A tilting plate stands on this upright, which carries a small universal joint above the base of a desktop teaching rig. With the base's top face as datum, its foot stands at 0 in a flange hub with a 6 mm bore, 12 mm high, clamped by an M3 screw at 8 mm; its head fills a 6 mm socket from 77 to 83 mm, held by an M3 set screw at 80 mm that points 135° anticlockwise from the first, seen from above, and this angle sets the plate's direction. The joint's centre, at 88.5 mm, can be pushed sideways with 20 N, users lift the whole rig by its plate, and 300 are needed a year.

The side push bends the post most at the hub's mouth: 20 N × 76.5 mm = 1,530 N mm. On the 5.96 mm diameter there, that is 74 MPa, and 303 stainless bar yields at about 240 MPa. It also needs no plating in students' hands.

Bright 6 mm bar is left as it comes in the middle. Both ends are turned 0.04 mm under size for 12.5 mm, so they slip into their bores, and are chamfered.

A flat at each end, 2.5 mm from the axis, gives the screw a face to bear on and fixes the direction; the two are milled 135° apart. Each flat runs from 1 to 11 mm from its end. The last millimetre stays round, and its shoulder catches a loosened screw when the rig is lifted by its plate. Equal ends need only one turning set-up, used twice.

CAD program (build123d, mm):

```python
"""Post. Alike at both ends; the flat at the foot looks along +x."""

from build123d import *

END_CHAMFER = 0.5
PLAY = 0.04  # of slip and running fits, taken off the shaft or added to the bore
POST_D = 6
POST_L, POST_END = 83, 12.5  # its ends are turned to a slip fit
FLAT_AT, FLAT_FROM, FLAT_TO = 2.5, 1, 11  # a flat at each end, for the clamping screws
FLAT_WAY = -45  # the clamp screw at the foot points to the front right
TOP_FLAT_WAY = 90  # the set screw at the top points to the rear
LOW = (Align.CENTER, Align.CENTER, Align.MIN)


def rims(part, diameter, *heights):
    """The round edges of that diameter about z, at those heights."""
    return [e for e in part.edges().filter_by(GeomType.CIRCLE) if abs(e.radius - diameter / 2) < 0.001 and any(abs(e.arc_center.Z - z) < 0.001 for z in heights)]


with BuildPart() as post:
    Cylinder((POST_D - PLAY) / 2, POST_L, align=LOW)
    with Locations((0, 0, POST_L / 2)):
        Cylinder(POST_D / 2, POST_L - 2 * POST_END)
    chamfer(rims(post, POST_D - PLAY, 0, POST_L), END_CHAMFER)
    beside, middle = FLAT_AT + POST_D / 2, (FLAT_FROM + FLAT_TO) / 2
    with Locations(Pos(beside, 0, middle), Rot(0, 0, TOP_FLAT_WAY - FLAT_WAY) * Pos(beside, 0, POST_L - middle)):
        Box(POST_D, POST_D, FLAT_TO - FLAT_FROM, mode=Mode.SUBTRACT)

result = post.part
```
